The fixed body of an indoor IP40 rotary unit (150 a year) carries bearing, motor winding and brake, against 17 N m and 8 bar of brake air. Heights from the unit's base: it stands at 21.5 mm on a 170 mm housing (132 mm spigot to 23; six M5 on 155 from 15°) and holds a brake piston of 132 and 120 mm stepped at 28.7, a 112 mm brake seat bearing at 41 (six M3 on 89 from 30°), a 60×90×13 bearing from 66 under a clamp ring (eight M3 on 98 from 22.5°), and a glued winding, bore 106, from 52 to 80, running 0.6 mm inside turning magnets. The turning bell, 170 outside and 151.2 inside, begins at 46.3; a connector box at 0° (M4 at y −24 and 15, earth M3 at −9.5, height about 40) takes motor leads and encoder cable, and air enters by M8×1 at 102°.

The magnets run only 0.6 mm from the winding, so bearing seat and winding seat must share one axis. I turn both in one chucking, from 6061-T6 tube.

They form one hub: the 90 mm bearing inside, the winding outside on a 0.08 mm glue line. The wall between is 7.9 mm, which leaves about 2.4 mm on either side of the clamp ring's M3 threads. The hub ends 0.1 mm below the bearing's top, so the clamp squeezes the bearing ring, not the hub.

Below, the bore steps from 132 to 120 mm. Air on that step, π × (66² − 60²) = 2,375 mm², pushes the piston down with 1,900 N at 8 bar. Two opposite ports reach it; the spare one is plugged.

Under the bell the top face lies at 45.5 mm, with a 150 mm step up to 48. The gap is thus 0.8 mm, then turns a corner into 0.6 mm, which keeps a 1 mm wire out. A notch and a 7 mm hole at 0° pass the cables.

The model, in FreeCAD:

```python
"""Stator housing."""

import FreeCAD as App
import Part
from FreeCAD import Vector
from math import cos, radians, sin, tan

PITCH = {2.5: 0.45, 3: 0.5, 4: 0.7, 5: 0.8, 6: 1, 7: 1, 8: 1.25, 10: 1.5}  # ISO 261
DRILL_POINT = 140
LEAD = 0.5  # lead-in chamfer
EDGE = 0.3  # broken edge
CLAMP_GAP = 0.1  # a bearing ring stands proud of its seat, so that the screws squeeze it

UP = Vector(0, 0, 1)
DOWN = Vector(0, 0, -1)
INWARD = Vector(-1, 0, 0)


def polar(r, angle, z=0):
    return Vector(r * cos(radians(angle)), r * sin(radians(angle)), z)


def circle_of(pattern, z):
    """The spots of a bolt circle (radius, count, first angle)."""
    r, count, first = pattern
    return [polar(r, first + k * 360 / count, z) for k in range(count)]


BODY_R = 85
FEED_TOP = 21.5
HOUSING_TOP = 45.5
BEARING_OUT_R = 45
BEARING_Z = 66
BEARING_W = 13
BEARING_TOP = BEARING_Z + BEARING_W
STATOR_R = 53
STATOR_Z = 52
BRAKE_R = 66
BRAKE_STEP_R = 60
BRAKE_STEP_Z, BRAKE_ROOF_Z = 29.5, 35.5
BRAKE_DISC_R = 56
BRAKE_SEAT_Z = 38
BRAKE_SEAT_T = 3
WEB_Z, HUB_BORE_R = BRAKE_SEAT_Z + BRAKE_SEAT_T, 39
TIE_CIRCLE = (77.5, 6, 15)
SEAT_CIRCLE = (44.5, 6, 30)
CLAMP_CIRCLE = (49, 8, 22.5)
POWER_Y = -24
FEEDBACK_Y = 15
PLUG_Z = 40
EARTH_SPOT = (83.5, -9.5, 39)
BRAKE_PORT_ANGLE, BRAKE_PORT_Z = 282, 37.5
SIDE_HOLE_ANGLES, SIDE_HOLE_Z = (41, 135, 188, 221, 258, 315), 38  # blind
MARK_ANGLE, MARK_FOOT, MARK_DEEP = 300, 26, 0.3


def chamfered(corners):
    """The plain corners of an outline whose corners (x, z, size) are chamfered."""
    out = []
    for before, here, after in zip(corners[-1:] + corners[:-1], corners, corners[1:] + corners[:1]):
        at = Vector(here[0], 0, here[1])
        if len(here) == 2:
            out.append(at)
        else:
            for other in (before, after):
                along = Vector(other[0], 0, other[1]) - at
                along.normalize()
                out.append(at + along * here[2])
    return out


def turned(corners):
    """The solid revolved about Z from its half section."""
    points = chamfered(corners)
    section = Part.Face(Part.makePolygon(points + points[:1]))
    return section.revolve(Vector(0, 0, 0), UP, 360)


def slot(a, b, width, depth):
    """A slot between the centres a and b, extruded by the vector depth."""
    along = b - a
    along.normalize()
    side = along.cross(depth)
    side.normalize()
    tip, side = along * (width / 2), side * (width / 2)
    wire = Part.Wire([
        Part.LineSegment(a + side, b + side).toShape(),
        Part.Arc(b + side, b + tip, b - side).toShape(),
        Part.LineSegment(b - side, a - side).toShape(),
        Part.Arc(a - side, a - tip, a + side).toShape()])
    return Part.Face(wire).extrude(depth)


def hole_form(d, depth, thread=0, pitch=0, counter=(), through=False, point=DRILL_POINT):
    """What drill, counterbore and tap take out of one hole.

    d is a tapped hole's major diameter, thread the depth of the thread,
    pitch is given if not coarse, counter is a flat counterbore: diameter, depth.
    """
    top = counter[1] if counter else 0
    wall = [(counter[0] / 2, 0), (counter[0] / 2, top)] if counter else []
    wall.append((d / 2, top))
    if thread:
        core = round(d - (pitch or PITCH[d]) + 0.001, 2 if d <= 3 else 1)
        wall += [(d / 2, thread), (core / 2, thread)]
    r = wall[-1][0]
    tip = 0 if through else r / tan(radians(point / 2))
    return turned([(0, 0), *wall, (r, depth), (0, depth + tip)])


def holes(spots, way, d, depth, **more):
    """The solids to subtract for like holes, from their spots on a face along one way."""
    form = hole_form(d, depth, **more)
    turn = App.Rotation(UP, way)
    return [form.transformed(App.Placement(spot, turn).toMatrix()) for spot in spots]


def radial(r, angle, z, d, depth, **more):
    return holes([polar(r, angle, z)], polar(-1, angle), d, depth, **more)


LIP_R, LIP_TOP, BOND = 75, 48, 0.08  # labyrinth lip under the bell; bond line
HOUSING_SECTION = [
    (BRAKE_R, FEED_TOP, LEAD), (BODY_R, FEED_TOP), (BODY_R, HOUSING_TOP, EDGE), (LIP_R, HOUSING_TOP), (LIP_R, LIP_TOP, LEAD), (STATOR_R + 3, LIP_TOP),
    (STATOR_R + 3, STATOR_Z, EDGE), (STATOR_R - BOND, STATOR_Z), (STATOR_R - BOND, BEARING_TOP - CLAMP_GAP, LEAD), (BEARING_OUT_R, BEARING_TOP - CLAMP_GAP, LEAD),
    (BEARING_OUT_R, BEARING_Z), (HUB_BORE_R, BEARING_Z, EDGE), (HUB_BORE_R, WEB_Z, EDGE), (BRAKE_DISC_R + 0.5, WEB_Z), (BRAKE_DISC_R + 0.5, BRAKE_ROOF_Z, LEAD),
    (BRAKE_STEP_R, BRAKE_ROOF_Z), (BRAKE_STEP_R, BRAKE_STEP_Z, LEAD), (BRAKE_R, BRAKE_STEP_Z)]
BRAKE_PORT_ANGLES = (BRAKE_PORT_ANGLE, BRAKE_PORT_ANGLE - 180)  # the rear port takes the hose

# tie threads
HOUSING_HOLES = holes(circle_of(TIE_CIRCLE, FEED_TOP), UP, 5, 11, thread=8.8)
# brake seat threads
HOUSING_HOLES += holes(circle_of(SEAT_CIRCLE, WEB_Z), UP, 3, 8, thread=6.2)
# brake air
HOUSING_HOLES += holes([polar(63, a, BRAKE_STEP_Z) for a in BRAKE_PORT_ANGLES], UP, 2.5, BRAKE_PORT_Z - BRAKE_STEP_Z)
# clamp threads
HOUSING_HOLES += holes(circle_of(CLAMP_CIRCLE, BEARING_TOP - CLAMP_GAP), DOWN, 3, 10, thread=8)

BRAKE_PORTS = []
BRAKE_DUCTS = []
for a in BRAKE_PORT_ANGLES:
    BRAKE_PORTS += radial(BODY_R, a, BRAKE_PORT_Z, 8, 14, thread=12.5, pitch=1, counter=(12.6, 3))
    BRAKE_DUCTS += radial(BODY_R - 14, a, BRAKE_PORT_Z, 3, 9.5)

SIDE_HOLES = []
for a in SIDE_HOLE_ANGLES:
    SIDE_HOLES += radial(BODY_R, a, SIDE_HOLE_Z, 4, 12, point=118)

# box threads
HOUSING_SIDE_HOLES = holes([Vector(BODY_R, y, PLUG_Z) for y in (POWER_Y, FEEDBACK_Y)], INWARD, 4, 16, thread=13.5, counter=(5, 4.5))
# earth thread
HOUSING_SIDE_HOLES += holes([Vector(BODY_R, *EARTH_SPOT[1:])], INWARD, 3, 12, thread=10, counter=(8, BODY_R - EARTH_SPOT[0]))
# motor lead way
HOUSING_SIDE_HOLES += holes([Vector(BODY_R, 0, PLUG_Z + 0.5)], INWARD, 7, 14, through=True)


def lead_pocket():
    box = Part.makeBox(74 - 58.5, 14, 12, Vector(58.5, -7, 36.8))
    return box.makeFillet(5.5, [e for e in box.Edges if e.BoundBox.ZLength > 1])


def winding_relief():
    base = Vector(0, 0, 44.5)
    return Part.makeCylinder(73.5, 12, base).cut(Part.makeCylinder(59, 12, base))


def encoder_notch():
    return slot(Vector(74, 0, 34.5), Vector(90, 0, 34.5), 8, DOWN * 14)


def zero_mark():
    r = BODY_R - MARK_DEEP
    return slot(polar(r, MARK_ANGLE, MARK_FOOT), polar(r, MARK_ANGLE, HOUSING_TOP + 1), 1, polar(1, MARK_ANGLE))


part = turned(HOUSING_SECTION)
for pocket in (winding_relief(), lead_pocket(), encoder_notch(), zero_mark()):
    part = part.cut(pocket)
part = part.cut(HOUSING_HOLES + BRAKE_PORTS + BRAKE_DUCTS + SIDE_HOLES + HOUSING_SIDE_HOLES)

result = part.removeSplitter()
Part.show(result)
```
